- This part joins a toy robot's head to the servo that turns it ±60°. Heights are above the servo's top face, on its axis.
- Servo shaft: 4.8 mm, 20 splines, 2.4 mm high, with an M2 thread for a screw with a 4 mm head. Stall torque 0.25 N m.
- Torso frame: a slot 7.4 mm wide and open to the back, from 1.55 to 4.2 mm. Below it is a pocket 11.3 mm wide.
- Collar: a 16.2 mm bore from 9.3 to 11 mm, in a round recess 26.9 mm across. Two stop lugs stand on it up to 13.2 mm, at 8.4 to 10.4 mm radius. Their facing edges lie 70° either side of straight back.
- Head: two shells, split left to right through the axis, close round a hole 16.1 × 16.2 mm. Their floor runs from 15.5 to 17.7 mm.
- A cable with a 9 × 5 × 2.8 mm plug rises behind the axis into the head and mustn't be touched at any angle.
- Children lift the 590 g robot by its head.
- 30,000 a year.

The post has to turn, carry the head and hold the robot's weight when it is lifted. It runs in two plastic bearings, so it is moulded in acetal, which slides dry.

An 11 mm flange sits under the frame's slot with 0.05 mm of play and takes the pull. The 15.9 mm tube ends 1.8 mm above the frame and doesn't rest on it, so the servo shaft carries the head's weight besides the torque. That is a small part of the robot's 5.8 N, but a push on the head also lands on the shaft, until it gives by 0.2 mm and the flange meets the servo's case and the skirt the collar. The servo's maker has to say what thrust the shaft bears. The 7.2 mm stem and the tube are the two bearings. A lug 20° wide at the back meets the collar's lugs after 60° each way.

The head closes on a 16 mm square, which carries the torque, under two ears with 0.3 mm of play. A 26 mm skirt covers the collar's recess.

The back of the post is cut away from 5 to 9.2 mm, across its full width, so the plug passes and the cable stays clear. That leaves an open section at the top of the stem, the place to watch in a stall test. Slides form the stem and this port.

The part in FreeCAD (millimetres):

```python
"""Neck post. Its tube turns in the collar and its stem in the frame, whose bridge holds its flange down; the head's shells close on its square, under the two ears."""

import math
import FreeCAD as App
import Part
from FreeCAD import Vector

SIDES = (1, -1)  # left and right, outer and inner, or front and back
AXIS = Vector(0, 0, 1)

RIB_DRAFT = 0.7
PIN_DRAFT = 0.55
BODY_WALL = 2.2
WELL_D = 4.4
SHAFT_D = 4.8
SHAFT_H = 2.4
SPLINE_TEETH = 20
SPLINE_DEPTH = 0.3
HORN_WEB = 0.9
HORN_TOP = SHAFT_H + HORN_WEB
TORSO_Z = 145
NECK_SEAT = 33
NECK_SERVO_TOP = 22
HEAD_Z = 203
HEAD = dict(low=-20.5)
NECK_D = 26
NECK_STEM, NECK_TUBE, NECK_WALL, NECK_LUG, NECK_EAR = 7.2, 16, 1.4, 20, (10.4, 3)
NECK_FLANGE, NECK_FLOOR, NECK_PORT = (11, 1.5), 2, 1.6  # the flange's diameter and its top above the servo
NECK_BASE = TORSO_Z + NECK_SERVO_TOP


def outline(corners, z=0):
    """A closed wire of lines and tangent arcs, from corners (x, y, radius)."""
    ends, edges = [], []
    for a, b, c in zip(corners[-1:] + corners[:-1], corners, corners[1:] + corners[:1]):
        at = Vector(b[0], b[1], z)
        p = Vector(b[0] - a[0], b[1] - a[1], 0).normalize()
        q = Vector(c[0] - b[0], c[1] - b[1], 0).normalize()
        half = p.getAngle(q) / 2
        reach = b[2] * math.tan(half)
        middle = at + (q - p).normalize() * (b[2] / math.cos(half) - b[2])
        ends.append((at - p * reach, middle, at + q * reach, b[2]))
    for (a, middle, b, radius), following in zip(ends, ends[1:] + ends[:1]):
        if radius:
            edges.append(Part.Arc(a, middle, b).toShape())
        edges.append(Part.LineSegment(b, following[0]).toShape())
    return Part.Wire(edges)


def slab(x, y, radius, z0, z1, draft=0):
    """A block of half sizes x and y at z0, which grows by the draft toward z1."""
    def section(by, z):
        u, v, r = x + by, y + by, radius + by
        return outline([(-u, -v, r), (u, -v, r), (u, v, r), (-u, v, r)], z)

    if not draft:
        return Part.Face(section(0, z0)).extrude(Vector(0, 0, z1 - z0))
    grown = (z1 - z0) * math.tan(math.radians(draft))
    return Part.makeLoft([section(0, z0), section(grown, z1)], True, True)


def post(d, z0, z1, draft=RIB_DRAFT):
    """A round of diameter d at z0, which grows by the draft toward z1."""
    height = z1 - z0
    if draft:
        shape = Part.makeCone(d / 2, d / 2 + height * math.tan(math.radians(draft)), height, Vector(0, 0, z0))
    else:
        shape = Part.makeCylinder(d / 2, height, Vector(0, 0, z0))
    return shape.rotated(Vector(), AXIS, math.degrees(math.atan2(0.8, 0.6)))


def splined(d, z0, z1):
    points = [Vector(*polar(d / 2 - SPLINE_DEPTH * (k % 2), 180 * k / SPLINE_TEETH), z0) for k in range(2 * SPLINE_TEETH)]
    return Part.Face(Part.makePolygon(points + points[:1])).extrude(Vector(0, 0, z1 - z0))


def turned(profile):
    """Corners (radius, z, corner radius) revolved about z."""
    face = Part.Face(outline(profile)).rotated(Vector(), Vector(1, 0, 0), 90)
    return face.revolve(Vector(), AXIS, 360)


def polar(radius, degrees):
    return radius * math.cos(math.radians(degrees)), radius * math.sin(math.radians(degrees))


def sector(r0, r1, start, end, z0, z1):
    """A piece of a ring about z, between two angles."""
    outer = Part.makeCylinder(r1, z1 - z0, Vector(0, 0, z0), AXIS, end - start).rotated(Vector(), AXIS, start)
    return outer.cut(Part.makeCylinder(r0, z1 - z0, Vector(0, 0, z0)))


def shaft_socket():
    """The room for a servo's shaft and its screw; z = 0 is the servo's top face."""
    return [splined(SHAFT_D + 0.04, -1, SHAFT_H), post(2.2, SHAFT_H, HORN_TOP + 1, 0)]


def neck_levels():
    """Above the servo's top face: the tube's floor, the foot and the top of the ring that shows, and the underside of the ears."""
    head = HEAD_Z + HEAD["low"] - NECK_BASE
    return 6, TORSO_Z + NECK_SEAT + 0.2 - NECK_BASE, head - 0.1, head + BODY_WALL + 0.3


def neck_windows():
    _, _, top, ears = neck_levels()
    inner, outer, half = NECK_TUBE / 2, NECK_EAR[0] + 0.2, NECK_EAR[1] + 0.2
    return [Part.makeBox(outer - inner, 2 * half, ears - top + 3, Vector(min(s * inner, s * outer), -half, top - 3)) for s in SIDES]


def neck_port():
    """Lets the head's cable through with its plug, and is so wide that the post turns from stop to stop without touching the cable."""
    floor, foot, _, _ = neck_levels()
    return Part.makeBox(2 * NECK_TUBE, NECK_TUBE - NECK_PORT, foot - 2 - (floor - 1), Vector(-NECK_TUBE, NECK_PORT, floor - 1))


floor, foot, top, ears = neck_levels()
r, end = NECK_TUBE / 2, ears + NECK_WALL

neck = post(NECK_FLANGE[0], 0.2, NECK_FLANGE[1], 0).multiFuse([
    post(NECK_STEM, NECK_FLANGE[1], floor, 0),
    post(NECK_TUBE - 0.1, floor, top - NECK_WALL, PIN_DRAFT),
    sector(r - 0.5, r + 2.2, 90 - NECK_LUG / 2, 90 + NECK_LUG / 2, foot, top - 1),
    turned([
        (NECK_D / 2 - NECK_WALL, foot, 0),
        (NECK_D / 2, foot, 0),
        (NECK_D / 2 - 0.1, top, 0.5),
        (0, top, 0),
        (0, top - NECK_WALL, 0),
        (NECK_D / 2 - NECK_WALL - 0.1, top - NECK_WALL, 0),
    ]),
]).removeSplitter()
neck = neck.cut(neck_windows())
neck = neck.multiFuse([
    slab(r, r, 3, top, end, -PIN_DRAFT),
    slab(NECK_EAR[0], NECK_EAR[1], 0.5, ears, end),
]).removeSplitter()
neck = neck.cut([
    post(NECK_TUBE - 2 * NECK_WALL, floor + NECK_FLOOR, end),
    post(WELL_D, HORN_TOP, end),
    *shaft_socket(),
    neck_port(),
])

result = neck.removeSplitter()
Part.show(result)
```
